- Job: the goods compartment of a hotel delivery robot. It holds 10 kg, and drinks get spilt in it.
- Datum: the robot's vertical axis, on the upper face of the shelf that carries the bin.
- Shelf: M4 threads at x ±95, y ±85.
- A curved door turns about the axis, past the front (−y), the right side and part of the back. Stay inside 194 mm radius.
- Four frame posts stand at the sides; their inner faces are at x ±136.
- A roof plate lies 324 mm above the shelf.
- Guests reach in from −y over an outer panel whose edge is 82 mm above the shelf.
- Clear space inside: at least 250 deep, 220 wide and 280 high.
- 2,000 a year. Any mould that we make opens in one straight line.

A seamless tub keeps spills in, so the bin is one ABS moulding with 3 mm walls, fed under the middle of its floor. It draws upward, and 1.1° of draft widens it from 245 mm at the floor to 257 inside at the top. The outside is then 131.7 mm from the centre, 4.3 mm short of the posts.

The sides and back are flat for boxes, but the front follows a 186 mm radius, because the door passes there. The corners are rounded too: the back ones reach about 190 mm from the axis at the top, inside the 194 allowed. The floor is 280 mm deep close to its sides and deeper in the middle, and the walls are 320 high.

The front is cut down to 80 mm above the shelf. That leaves a spill lip of 77 mm, 2 mm lower than the outer panel so goods do not catch on it on their way in. An 8 mm radius round the floor wipes clean. Four 4.5 mm holes take the screws. They go through the wet floor, so each screw gets a bonded sealing washer, 9 mm across, under its head.

The model, in CadQuery:

```python
"""Bin. The front is cut down to the sill, which leaves a spill lip.

Heights count from the ground under the robot: the shelf's upper face, the brief's datum, is at z = 540.
"""

import math

import cadquery as cq

WALL = 3
SILL_Z = 622
BIN_W, BIN_BACK, BIN_R, BIN_H, BIN_DRAFT = 245, 140, 186, 320, 1.1
BIN_SCREWS = (190, 170)
BIN_SILL_Z = SILL_Z - 2
PLATE_T = 4
SHELF_Z = 536
SHELF_TOP = SHELF_Z + PLATE_T
CLEAR = {3: 3.4, 4: 4.5, 5: 5.5, 6: 6.6}  # ISO 273 clearance holes


def bin_form(grow=0):
    """The compartment, widening upward: flat at the sides and back, round behind the door."""
    floor = SHELF_TOP + WALL - grow
    x, back, r = BIN_W / 2 + grow, BIN_BACK + grow, BIN_R + grow
    front = -math.sqrt(r**2 - x**2)
    plan = (
        cq.Sketch()
        .arc((-x, front), (0, -r), (x, front))
        .segment((x, front), (x, back))
        .segment((x, back), (-x, back))
        .segment((-x, back), (-x, front))
        .assemble()
        .vertices()
        .fillet(14 + grow)
        .reset()
    )
    return (
        cq.Workplane("XY", origin=(0, 0, floor))
        .placeSketch(plan)
        .extrude(BIN_H + grow, taper=-BIN_DRAFT)
        .faces("<Z")
        .edges()
        .fillet(8 + grow)
    )


sill, top = BIN_SILL_Z, SHELF_TOP + WALL + BIN_H
mouth = (
    cq.Sketch()
    .polygon([(-250, sill), (-132, sill), (-124, top + 10), (-250, top + 10), (-250, sill)])
    .vertices(">>X[1]")
    .fillet(12)
    .reset()
)

result = (
    bin_form(WALL)
    .cut(bin_form())
    .cut(cq.Workplane("YZ").placeSketch(mouth).extrude(200, both=True))
    .copyWorkplane(cq.Workplane("XY", origin=(0, 0, SHELF_TOP + WALL)))
    .rarray(*BIN_SCREWS, 2, 2)
    .hole(CLEAR[4], WALL)
)
```
